The floor of a humanoid's torso, which carries everything above on the waist's turning drive. The drive's axis is z, its output face z = 0; x is forward.

- Drive: stands upright on a seat at z 12, 84 across, output downward. Pilot 60, eight M5 on 73 from 22.5°, 4 mm dowel at 36.5 on the x axis. The link under z = 0 turns against this piece.
- Torso side frames: inner faces at y ±78, from z 62 up. M5 screws at x ±34, z 72 and 85.
- Cables of up to 9 mm come down at y ±73, between x −22 and 22, and turn inward below z 88. Their clips need M3 threads at x −44, y ±27.
- Loads: 160 N m about each axis.
- One per robot, 50 a year.

I mill the cradle from one block of 7075-T6, as an open trough 100 long. Bolted-up plates would put two more joints between the drive and the frames.

The floor is 11 thick, from z 1 to 12, and so runs 1 mm clear of the turning link. The drive's screws come from below, with their heads sunk. From the floor the sides lean outward, 8 to 9 thick, and end in upright 8 mm tabs against the side frames. A roll moment of 160 N m puts 1,030 N into each side. With 25 mm of offset down to the floor, that bends the wall with about 20 MPa.

Each side's tab is split by a 52 mm notch from z 62 up. The cables come down just where the tab would stand, and pass through there into the trough. The frame screws are tapped straight into the tabs, and the clips' threads go through the floor.

The part in build123d (millimetres):

```python
"""Cradle. The torso's floor, on the waist yaw unit."""

import math
from types import SimpleNamespace as Sizes
from build123d import *

X, Y, Z = Vector(1, 0, 0), Vector(0, 1, 0), Vector(0, 0, 1)
LEAD = 0.5  # lead-in chamfer
PILOT = 2  # depth of pilots and dowels
METRIC = {2: (0.4, 2.4, 3.8, 4.3, 1.5), 2.5: (0.45, 2.9, 4.5, 5, 2), 3: (0.5, 3.4, 5.5, 6, 2.5), 4: (0.7, 4.5, 7, 7.6, 3), 5: (0.8, 5.5, 8.5, 9.5, 4),
          6: (1, 6.6, 10, 11, 5), 8: (1.25, 9, 13, 14, 6), 10: (1.5, 11, 16, 17, 8), 12: (1.75, 13.5, 18, 19, 10)}
SINK = 0.3  # a cap head lies this far under its face
LENGTHS = (4, 5, 6, 8, 10, 12, 14, 16, 18, 20, 22, 25, 28, 30, 32, 35, 40, 45, 50, 55, 60)
BOARD = 1.6


def hollow_unit(d, **given):
    """Sizes of a hollow unit. Its axis is Z, the face that it is bolted by is z = 0, and the output points up."""
    u = Sizes(d=d, ring=5, ledge=0.8, spring=0.5, lip=1, air=0.5, sensing=6, wall=1.5, cord=1, liner=1.1, seal=2, **given)
    u.face = u.plate + 1
    u.front = -u.gear  # reducer to housing
    u.mesh = u.front + PILOT + u.air  # where the teeth begin
    u.stack0 = u.front - u.ring + u.air - u.coil
    u.stack1 = u.stack0 - u.stack
    u.back = u.stack1 - u.coil - u.air - PILOT  # housing to end plate
    u.seat0 = u.front + u.ledge  # front face of the front rotor bearing
    u.seat1 = u.back + PILOT - u.air  # and of the rear one
    u.board = u.seat1 - u.bearing[2] - u.spring - u.lip - u.sensing
    u.end = u.board - BOARD - u.parts - u.wall
    u.tie_head = u.end + u.tie + SINK
    u.tie_length = min(n for n in LENGTHS if n >= u.front - u.tie_head + 2 * u.tie)  # a tie screw goes two diameters or more into the reducer
    u.tapped = math.ceil(u.tie_head + u.tie_length - u.front + 1.5)
    u.recess = min(u.flex + 3, u.mount[2] - u.tie - 6)
    u.room = u.mount[2] - METRIC[u.tie][3] - 2
    u.tail = u.bearing[0] - 1  # the rotor shaft's rear end
    u.way = u.tube[0] - 2 * u.tube[1]  # the cable's way through the tube
    u.boss = max(u.socket, u.tube[0] + 2)  # what the tube socket and the code disc's hub take of the board
    u.track = u.boss + 7.2  # the code disc's circle of marks
    return u


U84 = hollow_unit(84, mount=(8, 5, 73), out=(8, 5, 45), tie=3, dowel=4, plate=11, web=9, pilot=60, hub=57, spigot=28, race=11, rollers=5, gear=26, flex=62, teeth=8,
                  motor=(66, 48, 22), stack=16, coil=3, bearing=(17, 23, 4), magnet=29, tube=(12, 1), parts=5, socket=14, amps=30, grams=(600, 215, 115), newton_metres=3.75)
PANEL = Sizes(wall=2, sunk=4, outer=[(128, -74, 54, 14), (170, -59, 49, 14), (215, -43, 41, 12), (260, -37, 35, 10), (300, -34, 32, 9), (362, -31, 30, 8)],
              inner=[(20, -82, 60, 11), (86, -88, 64, 15), (130, -78, 57, 15), (175, -57, 48, 13), (220, -42, 40, 10), (267, -34, 31, 8)],
              outer_screws=((-48, -168), (33, -190), (-1, -283)), inner_screws=((-74, -75), (50, -75), (-33, -160), (18, -250)))
TORSO = Sizes(half=78, side=10, depth=50, foot=52, knee=58, tab=(62, 92), notch=(26, 62), wall=8, top=336, deck=(324, 350), deck_flat=60, trays=(93, 250), tray=6, tray_x=(-101, 52), tray_half=58,
              screws=34, tabs=(28, 44), coax=(22, 46), eyes=((-38, 47), (-38, -47)), barrel=(84, 71, 76), panel=3, cover_screws=(112, 210, 308))
CLIP = Sizes(wide=8, wall=1.5, tab=2, seat=3.5, spacer=(3.2, 6, 10), cradle=(-44, 27), thigh={PANEL.inner_screws[0]: 250, PANEL.inner_screws[2]: 50})
BEND = 6


def on(origin, normal, across=None):
    """A plane through origin."""
    normal = Vector(normal)
    return Plane(Vector(origin), x_dir=Vector(across) if across else (Y if abs(normal.X) > 0.9 else X), z_dir=normal)


def polar(r, degrees, centre=(0, 0)):
    return (centre[0] + r * math.cos(math.radians(degrees)), centre[1] + r * math.sin(math.radians(degrees)))


def bolt_circle(count, d, first=None):
    """Evenly spaced points, half a step off the X axis unless first is given."""
    return [polar(d / 2, (180 / count if first is None else first) + k * 360 / count) for k in range(count)]


def mirrored_pairs(points):
    return [(x, k * y) for x, y in points for k in (1, -1)]


def half_section(points):
    """The half section of a round piece from (diameter, z) or (diameter, z, chamfer)."""
    corners, out = [Vector(p[0] / 2, p[1]) for p in points], []
    for k, (p, c) in enumerate(zip(points, corners)):
        out += [c + (corners[j] - c).normalized() * p[2] for j in (k - 1, (k + 1) % len(points))] if len(p) > 2 else [c]
    with BuildSketch(Plane.XZ) as sketch:
        with BuildLine():
            Polyline(*out, close=True)
        make_face()
    return sketch.sketch


def turn(points, mode=Mode.ADD):
    return revolve(half_section(points), Axis.Z, mode=mode)


def rounds_on(plane, points, profile, mode=Mode.SUBTRACT):
    """A round hole or boss at each point; profile is (diameter, depth under the plane)."""
    tool = turn([(0, -profile[0][1]), *((d, -z) for d, z in profile), *([(0, -profile[-1][1])] if profile[-1][0] else [])], Mode.PRIVATE)
    with Locations(plane), Locations(*points):
        add(tool, mode=mode)


def drill(plane, points, d, depth):
    rounds_on(plane, points, [(d, 0), (d, depth)])


def bore(plane, points, d, depth):
    """A seat with a lead-in."""
    rounds_on(plane, points, [(d + 2 * LEAD, 0), (d, LEAD), (d, depth)])


def clearance(plane, points, m, depth, sunk=0):
    hole, wide = METRIC[m][1], METRIC[m][3]
    rounds_on(plane, points, [(wide, 0), (wide, sunk), (hole, sunk), (hole, depth)] if sunk else [(hole, 0), (hole, depth)])


def tap(plane, points, m, depth, through=False):
    """A thread; a blind one has the tap drill's hole and point under it."""
    pitch = METRIC[m][0]
    core, end = round(m - pitch + 0.01, 1), depth + 2 * pitch
    rounds_on(plane, points, [(m, 0), (m, depth)] + ([] if through else [(core, depth), (core, end), (0, end + core / 2 / math.tan(math.radians(70)))]))


def belt(circles):
    """A face inside a belt laid anticlockwise round circles (x, y, r); r = 0 is a corner, r < 0 a hollow."""
    runs = []
    for (x0, y0, r0), (x1, y1, r1) in zip(circles, circles[1:] + circles[:1]):
        way = math.atan2(y1 - y0, x1 - x0) - math.asin((r1 - r0) / math.hypot(x1 - x0, y1 - y0))
        side = Vector(math.sin(way), -math.cos(way))
        runs.append((Vector(x0, y0) + side * r0, Vector(x1, y1) + side * r1))
    with BuildSketch() as sketch:
        with BuildLine():
            for (a, b), (c, _) in zip(runs, runs[1:] + runs[:1]):
                Line(a, b)
                if (c - b).length > 1e-6:
                    TangentArc(b, c, tangent=b - a)
        make_face()
    return sketch.sketch


def outline(corners):
    """A face inside a polygon whose corners (x, y, r) are rounded."""
    circles = []
    for k, (x, y, r) in enumerate(corners):
        p = Vector(x, y)
        a, b = ((Vector(*corners[j][:2]) - p).normalized() for j in (k - 1, (k + 1) % len(corners)))
        centre = p + (a + b) * (r / abs(a.cross(b).Z)) if r else p
        circles.append((centre.X, centre.Y, r if b.cross(a).Z > 0 else -r))
    turning = sum(p[0] * q[1] - q[0] * p[1] for p, q in zip(corners, corners[1:] + corners[:1]))
    return belt(circles if turning > 0 else [(x, y, -r) for x, y, r in circles[::-1]])


def panel(x0, x1, y0, y1, r=0):
    return outline([(x0, y0, r), (x1, y0, r), (x1, y1, r), (x0, y1, r)])


def pad(plane, face, z0, z1, mode=Mode.ADD):
    """The face, drawn on the plane, from z0 to z1 along its normal."""
    return extrude(plane.offset(z0) * face, z1 - z0, dir=plane.z_dir, mode=mode)


def seat_for(u, plane, dowels=(0,)):
    """The ring that a unit is bolted to: pilot, dowel and sunk screws. plane is the unit's own."""
    count, m, circle = u.mount
    bore(plane.reverse(), [(0, 0)], u.pilot, u.plate)
    drill(plane.reverse(), [polar(circle / 2, angle) for angle in dowels], u.dowel, u.plate)
    clearance(plane.offset(u.plate), bolt_circle(count, circle), m, u.plate, m + SINK)


SIDE, FRONT = on((0, 0, 0), -Y, X), on((0, 0, 0), X, Y)  # sketches in (x, z) and in (y, z)


def across(face, y0, y1, mode=Mode.ADD):
    """A side view, from y0 to y1."""
    pad(SIDE, face, -max(y0, y1), -min(y0, y1), mode)


def about_z(half):
    """Corners (y, z, r) and their images across the upright."""
    return half + [(-y, z, r) for y, z, r in half[::-1] if y]


def flank(k, y):
    """The plane at y on side k, for holes given as (x, z); see on_flank."""
    return on((0, k * y, 0), k * Y, X)


def on_flank(k, points):
    return [(x, -k * z) for x, z in points]


def waist_yaw_plane():
    return on((0, 0, U84.face), -Z, X)


def side_screws(z):
    return [(TORSO.screws, z), (-TORSO.screws, z)]


def tab_screws():
    return side_screws(TORSO.tab[0] + 10) + side_screws(TORSO.tab[1] - 7)


t, floor = TORSO, U84.face
half = [(t.foot, floor - U84.plate, 14), (t.half, t.knee, 14), (t.half, t.tab[1], 0), (t.half - t.wall, t.tab[1], 0), (t.half - t.wall, t.knee + 2, BEND), (t.foot - 5, floor, BEND)]
with BuildPart() as part:
    pad(FRONT, outline(about_z(half)), -t.depth, t.depth)
    across(panel(-t.notch[0], t.notch[0], t.notch[1], t.top, 10), -t.half, t.half, Mode.SUBTRACT)
    seat_for(U84, waist_yaw_plane())
    tap(Plane.XY.offset(floor), mirrored_pairs([CLIP.cradle]), 3, U84.plate, through=True)
    for k in (1, -1):
        tap(flank(k, t.half), on_flank(k, tab_screws()), 5, t.wall, through=True)

result = part.part
```
